A toy cat stands on rigid legs with wheels for feet. This is the outer shell of the left rear leg, whose wheel runs free on a steel pin.

Datum: hip pivot on the leg's seam; x back, y up, z outward, mm.
- Inner shell: recesses 4.55 across, floors at z -1.4, at (20, -14.6), (14.5, -60.6) and (27, -42), open to 2.2 x 6.5 tapping screws from the cat's side, whose heads seat at z -2.7.
- Screw head at the pivot: up to z 5.2.
- Wheel pin: 3 mm, knurled at its inner end, axis (13.3, -52.7), end at z 3.15; it must not turn or pull out.
- Wheel: back face at z 9.3, radius 15.4, with a recess of radius 5.5 up to z 12.3.
- Round knee plug: 7 mm, centred on the first recess.
- Load: the whole toy on this wheel, 3.7 N at z 18, and falls from a table.
- Yearly need: 100,000.

The pin is held by this shell alone, so its seat gets the most length. A boss runs from z 2 inside the shell to z 12 inside the recess of the wheel. The pin is pressed into a 2.96 mm hole and grips over 8.9 mm. The wheel load bends it by only 3.7 N x 6 mm = 22 N·mm at the mouth. The boss is 6.6 mm across, which leaves 1.8 mm of wall round the press fit.

ABS takes both the press fit and the falls. The shell is moulded with 1.8 mm walls and parts on the seam.

The wheel sinks into a well of 17.2 mm radius whose floor at z 8.8 stays 0.5 mm behind it. The thigh swells to 10 mm outside, so it clears the screw head at the pivot.

Three posts receive the screws from the hidden side. The knee stands out to z 12 and has a recess 0.9 mm deep for its plug.

The model, in CadQuery:

```python
"""Left rear leg cover."""

import math
import cadquery as cq

SPINE_Z = 71  # shoulder, waist and hip axes, and the seam of the torso
WHEEL_R = 18.3
REAR_AXLE = (13.3, WHEEL_R - SPINE_Z)  # back and up from the pivot of the leg
WALL = 1.8
SKIN_DRAFT = 1.5
CORE_DRAFT = 0.6
FAR = 40  # past any skin
PILOT_D = 1.8
BOSS_D = 4.4
REGISTER = 0.8
REAR_KNEE, KNEE_R, KNEE_OUT = (20, -14.6), 8.3, 12
REAR_THIGH = ((1, 0.8, 13), (4, -5.5, 13.3), (17.5, -13.7, 7.5), (6, -2, 12.4))
REAR_SHIN = ((19.7, -16.5, 7.4), (-14.3, -22, -24), (13.3, -51.3, 15), (22, -46, 16.3))
SHIN_OUT, SHIN_EDGE = 10.3, 3
WHEEL_WELL_R, WHEEL_WELL_Z = 17.2, 8.8
REAR_SCREWS = (REAR_KNEE, (14.5, -60.6), (27, -42))
KNEE_RING, PLUG_D, PLUG_SUNK = (5.5, 6.6), 7, 0.9
AXLE_BOSS_Z = 12
REAR_PIN_D = 3


def lean(height, angle=CORE_DRAFT):
    return abs(height) * math.tan(math.radians(angle))


def rod(at, d, z0, z1):
    return cq.Workplane("XY", origin=(*at, z0)).circle(d / 2).extrude(z1 - z0)


def post(at, d, root, tip, angle=CORE_DRAFT):
    """A boss or core pin along z: d across at its tip, and drafted toward its root."""
    cone = cq.Solid.makeCone(
        d / 2 + lean(tip - root, angle), d / 2, abs(tip - root),
        cq.Vector(*at, root), cq.Vector(0, 0, tip - root),
    )
    return cq.Workplane(obj=cone)


def pilot(at, mouth, floor):
    """The cored hole for a tapping screw."""
    return post(at, PILOT_D - 2 * lean(floor - mouth), mouth, floor)


def turned(at, points):
    """A body about z through points (radius, z)."""
    return cq.Workplane("XZ", origin=(*at, 0)).polyline(points).close().revolve(360, (0, 0), (0, 1))


def belt(circles, inset=0.0):
    """A line that runs anticlockwise round circles (x, y, radius), from one tangent to the next."""
    wheels = [(cq.Vector(x, y), r - inset) for x, y, r in circles]
    pairs = list(zip(wheels, wheels[1:] + wheels[:1]))
    normals = []
    for (a, ra), (b, rb) in pairs:
        way = b - a
        angle = math.atan2(way.y, way.x) - math.acos((ra - rb) / way.Length)
        normals.append(cq.Vector(math.cos(angle), math.sin(angle)))

    start = wheels[0][0] + normals[-1] * wheels[0][1]
    outline = cq.Workplane("XY").moveTo(start.x, start.y)
    for k, ((centre, r), (after, r_after)) in enumerate(pairs):
        middle = (normals[k - 1] + normals[k]).normalized()
        end = after + normals[k] * r_after
        outline = outline.threePointArc(centre + middle * r, centre + normals[k] * r).lineTo(end.x, end.y)
    return outline.close()


def pad(circles, height, edge, inset=0.0):
    """A drafted pad on z = 0 with a rounded edge."""
    body = belt(circles, inset).extrude(height - inset, taper=SKIN_DRAFT)
    return body.faces(">Z").edges().fillet(edge - inset)


def cushion(outline, crown, height, full, count=12):
    """A pad on the outline that rolls over from its edge to the crown; fullness 2 is round, 4 nearly square."""
    centred = outline.val().translate(cq.Vector(-crown[0], -crown[1], 0))
    sections = []
    for k in range(count + 1):
        c, s = math.cos(math.radians(87 * k / count)), math.sin(math.radians(87 * k / count))
        swell = (c ** full + s ** full) ** (-1 / full)
        size = c * swell * (1 - lean(s * swell, SKIN_DRAFT))
        sections.append(centred.scale(size).translate(cq.Vector(*crown, height * s * swell)))
    return cq.Workplane(obj=cq.Solid.makeLoft(sections))


def leg_body(inset):
    """Thigh, knee and shin on one side of the seam."""
    r = KNEE_R - inset
    top = KNEE_OUT - 1.3 * inset
    return (
        cushion(belt(REAR_THIGH, inset), (6.5, -4.5), 10 - inset, 2.6)
        .union(pad(REAR_SHIN, SHIN_OUT, SHIN_EDGE, inset))
        .cut(post(REAR_AXLE, 2 * (WHEEL_WELL_R + inset), FAR, WHEEL_WELL_Z - inset))
        .union(turned(REAR_KNEE, [(0, 0), (r, 0), (r - 0.25, top - 1.6), (r - 0.9, top), (0, top)]))
    )


def make_left_rear_leg_cover():
    """The outer half of a leg."""
    end = -0.6 - REGISTER
    depths = (KNEE_OUT - 2.6, WHEEL_WELL_Z - WALL, WHEEL_WELL_Z - WALL)

    outside = leg_body(0)
    for at in REAR_SCREWS:
        outside = outside.union(rod(at, BOSS_D, end, 0.5))
    ring = [
        (KNEE_RING[0], KNEE_OUT),
        (KNEE_RING[0] + 0.2, KNEE_OUT - 0.5),
        (KNEE_RING[1] - 0.2, KNEE_OUT - 0.5),
        (KNEE_RING[1], KNEE_OUT),
    ]
    outside = (
        outside.union(post(REAR_AXLE, 6.6, WHEEL_WELL_Z - 1, AXLE_BOSS_Z))
        .cut(turned(REAR_KNEE, ring))
        .cut(rod(REAR_KNEE, PLUG_D + 0.1, KNEE_OUT - PLUG_SUNK, KNEE_OUT))
    )

    inside = leg_body(WALL)
    for at in REAR_SCREWS:
        inside = inside.cut(post(at, BOSS_D, FAR, 0))
    inside = (
        inside.cut(post(REAR_AXLE, 6.6, FAR, 2))
        .union(rod(REAR_AXLE, REAR_PIN_D - 0.04, 1, AXLE_BOSS_Z + 0.5))
    )
    for at, depth in zip(REAR_SCREWS, depths):
        inside = inside.union(pilot(at, end - 0.5, depth))

    return outside.cut(inside)


result = make_left_rear_leg_cover()
```
